Between a stair-climbing wheelchair's two tracks lies one frame that joins them and takes the lifting links. Datum: middle of the frame, at the plane where the link lugs stand; x forward, z up.

The lugs stand at x ±225, the front pair at y ±30.9 and the rear pair at y ±47.9. Each has two M8 threads in its foot, 28 apart lengthwise. The tracks' inner side plates lie at y ±94, and M6 bolts come through them at z −6.5, x 0, ±98, ±195 and ±235. Chain tighteners stand above at x 215, y ±83.35, each pushed up by two M6 set screws 18 apart.

Stair noses reach up to z −23.5. One track may bear alone: 1.4 kN at y 125, at one end. Two frames a year; mass matters.

Noses leave 23.5 mm of depth, so I use 20 mm 6061 plate, which keeps 3.5 clear. It is one piece, 510 × 188: two rails 20 wide and two rungs 55 wide under the lugs. The open middle of 400 × 148 saves 3.2 kg.

Smaller windows lighten the rungs beside the lugs. The weakest section is at a front outer window, where 22 mm of rung remain: 1.4 kN × 67 mm / (22 × 20² / 6) = 64 MPa in bending, far below yield.

The lug screws come from below with their heads sunk, so no nose catches them. The set screws have M6 threads right through. Seven M6 threads, 15 deep, in each side take the track bolts, so each track comes off as a unit. The outline is milled flat on a spoil board; only the side threads need further set-ups.

The model, in CadQuery:

```python
"""Track frame."""

import cadquery as cq

PITCH = {3: 0.5, 4: 0.7, 5: 0.8, 6: 1, 8: 1.25, 10: 1.5, 12: 1.75}  # ISO 261 coarse threads
CLEAR = {3: 3.4, 4: 4.5, 5: 5.5, 6: 6.6, 8: 9, 10: 11, 12: 13}  # ISO 273 clearance holes
CAP_HEAD = {3: 5.5, 4: 7, 5: 8.5, 6: 10, 8: 13, 10: 16, 12: 18}  # ISO 4762
LINK_INNER_Y = 43
LINK_OUTER_Y = 60
LINK_BUSH = (16, 18, 17, 24, 1)
LINK_PLAY = 0.1
LOWER_PIVOT_SPACING = 450
LUG_T = 22
LUG_SCREW_X = 14
LUG_YS = [y - LINK_BUSH[4] - LINK_PLAY - LUG_T / 2 for y in (LINK_INNER_Y, LINK_OUTER_Y)]
TRACK_Y = 125
TRACK_GAP = 52
SIDE_T = 5
SIDE_BOLTS = (-235, -195, -98, 0, 98, 195, 235)
SIDE_BOLT_H = 19.5
LADDER_L, LADDER_T, LADDER_H, LADDER_RAIL, LADDER_RUNG = 510, 20, 6, 20, 55
LADDER_W = 2 * TRACK_Y - TRACK_GAP - 2 * SIDE_T
CHAIN_Y = 83.35
SHOE_X = 215
SHOE_SCREW_X = 9


def both(size):
    return (-size, size)


def rounded_plate(length, width, radius):
    return cq.Workplane("XY").rect(length, width).extrude(LADDER_T).edges("|Z").fillet(radius)


def tap(m, depth, spare=3):
    """A blind thread, with the core hole so many pitches deeper and the drill's point."""
    core, floor = round(m - PITCH[m] + 0.01, 1), depth + spare * PITCH[m]
    return (
        cq.Workplane("XY")
        .polyline([(0, 0), (m / 2, 0), (m / 2, -depth), (core / 2, -depth), (core / 2, -floor), (0, -floor - 0.3 * core)])
        .close()
        .revolve(360, (0, 0), (0, 1))
    )


LADDER_LUGS = [(end * LOWER_PIVOT_SPACING / 2 + dx, side * y) for end, y in zip((1, -1), LUG_YS) for side in both(1) for dx in both(LUG_SCREW_X)]
SHOE_SCREWS = [(SHOE_X + x, y) for x in both(SHOE_SCREW_X) for y in both(CHAIN_Y)]


def make_track_frame():
    """A ladder that carries both tracks and the lower ends of the links. Here z = 0 is its underside; the lugs stand on z = 20, the brief's datum."""
    frame = rounded_plate(LADDER_L, LADDER_W, 5)
    frame = frame.cut(rounded_plate(LADDER_L - 2 * LADDER_RUNG, LADDER_W - 2 * LADDER_RAIL, 16))
    for end, y, wide in ((-1, 0, 60), (1, 0, 28), (1, -60, 24), (1, 60, 24)):  # windows beside the lugs
        window = rounded_plate(LADDER_RUNG - 22, wide, 10)
        frame = frame.cut(window.translate((end * (LADDER_L - LADDER_RUNG) / 2, y, 0)))

    underside = cq.Workplane(cq.Plane(origin=(0, 0, 0), xDir=(1, 0, 0), normal=(0, 0, -1)))
    frame = (
        frame.copyWorkplane(underside)
        .pushPoints(LADDER_LUGS)
        .cboreHole(CLEAR[8], CAP_HEAD[8] + 1, 8.5)
        .copyWorkplane(underside)
        .pushPoints(SHOE_SCREWS)
        .hole(6)  # M6
    )

    thread = tap(6, 15, spare=2).translate((0, LADDER_W / 2, SIDE_BOLT_H - LADDER_H))
    for side_thread in (thread, thread.mirror("XZ")):
        for x in SIDE_BOLTS:
            frame = frame.cut(side_thread.translate((x, 0, 0)))
    return frame


result = make_track_frame()
```
